A vacuum lifter hangs on its hoist's rope through a swivel, so that the operator can turn the load without twisting the rope. This part is the swivel's lower half: it holds the lifter's shackle and hangs from a thrust bearing inside the swivel's barrel.

Heights are from the shackle pin's axis, upwards:
- Shackle: 6 mm pin, 12.5 mm jaw; the lifter's lug stands 22 mm below the pin.
- Barrel: underside at 15.5 mm, with a 10 mm hole through its floor.
- Thrust bearing: from 18.5 to 27.5 mm; its upper race, 10 mm bore, turns with this part.
- Free room above the bearing: 18 mm across, up to 41 mm.
- Load: 270 N in work, 540 N at proof, straight down.
- Turned by hand under load, many times an hour, indoors.
- The bearing must not be squeezed by assembly.
- 150 a year.

The part hangs from above the bearing but must be put in from below, so it is a stem with an eye at one end and a thread at the other. I turn it from 303 stainless, which cuts freely and needs no coating, then mill the eye's flats.

The eye is 18 mm round, milled to 12 mm for the 12.5 mm jaw, with a 6.5 mm hole for the pin and a rounded tail. The stem is 9.95 mm, running free in the barrel's floor and carrying the race.

It steps down to M8 at 27.5 mm, level with the bearing's top. A washer and lock nut tighten against that shoulder, and the washer overlaps the race; the nut can be tight without squeezing the balls. The thread ends at 39.5 mm, inside the free room. Its relief groove, 6.4 mm across, is the weakest section: 540 N over 32 mm² is 17 MPa.

CAD program (OpenSCAD, mm):

```openscad
// Swivel eye.

$fn = 96;

M8_D = 8;
M8_DRILL = 6.8;
EYE_D = 18;
EYE_TAIL = 9;
EYE_TOP = 15;
EYE_FLATS = 12;
EYE_ROUND = 7;
EYE_HOLE = 6.5;
STEM_D = 9.95;
STEM_RELIEF = 2;
STEM_END = 39.5;
STEM_CHAMFER = 0.8;
BARREL_FOOT = 15.5;
BARREL_FLOOR = 3;
THRUST_H = 9;
THRUST_AT = BARREL_FOOT + BARREL_FLOOR;
STEM_SHOULDER = THRUST_AT + THRUST_H;  // the stem's nut is drawn tight against it

// The diameter of the groove behind an outside thread.
function relief(drill) = drill - 0.4;

// The eye's blank and its stem, turned about z.
module turned() {
    rotate_extrude()
        polygon([
            [0, -EYE_TAIL],
            for (i = [0 : 24])
                let (a = -90 + 90 * i / 24)
                    [EYE_D / 2 - EYE_ROUND + EYE_ROUND * cos(a),
                     -EYE_TAIL + EYE_ROUND + EYE_ROUND * sin(a)],
            [EYE_D / 2, EYE_TOP],
            [STEM_D / 2, EYE_TOP],
            [STEM_D / 2, STEM_SHOULDER],
            [relief(M8_DRILL) / 2, STEM_SHOULDER],
            [relief(M8_DRILL) / 2, STEM_SHOULDER + STEM_RELIEF],
            [M8_D / 2, STEM_SHOULDER + STEM_RELIEF],
            [M8_D / 2, STEM_END - STEM_CHAMFER],
            [M8_D / 2 - STEM_CHAMFER, STEM_END],
            [0, STEM_END]
        ]);
}

difference() {
    turned();

    // flats
    for (side = [-1, 1])
        translate([0, side * (EYE_FLATS + EYE_D) / 2, 0])
            cube([EYE_D, EYE_D, 2 * EYE_TAIL], center = true);

    // eye hole
    rotate([90, 0, 0])
        cylinder(d = EYE_HOLE, h = EYE_FLATS + 2, center = true);
}
```
